- Two sliding jaws grip a tablet from both sides. This part links them so that they always move equally and in opposite directions.
- Datum: axis of a fixed plastic post, heights from the tablet's back.
- Post: from 3 to 11.4 mm, tapering from 4.64 mm in diameter at its foot to 4.5 mm at its top; a 6 mm washer and a screw close its end.
- Each jaw has a straight rack of module 0.8 and 20° pressure angle, from 3.2 to 9.5 mm high. The pitch lines run 7.2 mm either side of the axis. Behind the teeth each rack has a flat top, from 8.2 mm outward.
- Nothing else keeps the racks from lifting off their tray near the post.
- Each jaw travels 45 mm. When a hand draws one, the other's spring resists with 13 N.
- Used a few times a day, dry; 3,000 a year.

The racks fix the gear: 2 x 7.2 / 0.8 = 18 teeth, just enough to avoid undercut at 20°. The full 45 mm of travel turns it 45 / 7.2 = 6.25 rad, about one turn.

I mould it in acetal, which runs dry on the plastic post and racks. The tooth load is small: 13 N / (6.3 x 0.8 x 0.31) = 8 MPa. The teeth are thinned by 0.06 mm, so moulding errors don't bind the jaws.

The same moulding holds the racks down. Above the teeth, from 9.7 to 11.2 mm, it has a flange of 10 mm radius. That reaches 1.8 mm over the flat top of each rack and leaves 0.2 mm of play above it.

The bore narrows with the post, from 4.9 mm at the bottom to 4.76 mm at the top, and so is 0.26 mm over it all the way. The top stays 0.2 mm under the washer, so tightening the screw can't clamp the gear.

CAD program (CadQuery, mm):

```python
"""Pinion."""

import math
import cadquery as cq

MODULE, PINION_TEETH, BACKLASH, PRESSURE_ANGLE = 0.8, 18, 0.12, 20  # a pinion between two racks keeps the tablet in the middle
PITCH_R = MODULE * PINION_TEETH / 2
PINION_BORE, PINION_FLANGE_R, PINION_FLANGE = 4.9, 10, (9.7, 11.2)  # its flange keeps both racks in the tray
BEAM_Z = (3.2, 9.5)


def cos(degrees):
    return math.cos(math.radians(degrees))


def tan(degrees):
    return math.tan(math.radians(degrees))


def post(diameter, z0, z1, draft=0.5):
    """A round post or hole of this diameter at z0, which narrows by the draft toward z1."""
    height = z1 - z0
    cone = cq.Solid.makeCone(diameter / 2, diameter / 2 - height * tan(draft), height, cq.Vector(0, 0, z0))
    return cq.Workplane(obj=cone)


base_r, tip_r, root_r = PITCH_R * cos(PRESSURE_ANGLE), PITCH_R + MODULE, PITCH_R - 1.25 * MODULE


def flank(radius, side):
    """The point of a tooth's involute at this radius."""
    roll, at_pitch = (math.sqrt(max((r / base_r) ** 2 - 1, 0)) for r in (radius, PITCH_R))
    angle = (math.pi * MODULE - BACKLASH) / (4 * PITCH_R) + at_pitch - math.atan(at_pitch) - roll + math.atan(roll)
    return radius * math.cos(angle), side * radius * math.sin(angle)


radii = [base_r + (tip_r - base_r) * k / 5 for k in range(6)]
right = [flank(r, -1) for r in radii]
left = [flank(r, 1) for r in radii[::-1]]
parameters = [float(k) for k in range(len(radii))]
height = PINION_FLANGE[0] - BEAM_Z[0]

tooth = (
    cq.Workplane("XY", origin=(0, 0, BEAM_Z[0]))
    .moveTo(*flank(root_r - 0.2, -1))
    .lineTo(*right[0])
    .spline(right[1:], parameters=parameters, includeCurrent=True)
    .lineTo(*left[0])
    .spline(left[1:], parameters=parameters, includeCurrent=True)
    .lineTo(*flank(root_r - 0.2, 1))
    .close()
    .extrude(height)
)

pinion = cq.Workplane("XY", origin=(0, 0, BEAM_Z[0])).circle(root_r).extrude(height)
for k in range(PINION_TEETH):
    pinion = pinion.union(tooth.rotate((0, 0, 0), (0, 0, 1), 360 * k / PINION_TEETH))

pinion = pinion.union(post(2 * PINION_FLANGE_R, *PINION_FLANGE, 2))
pinion = pinion.cut(post(PINION_BORE, BEAM_Z[0], PINION_FLANGE[1]))

result = pinion
```
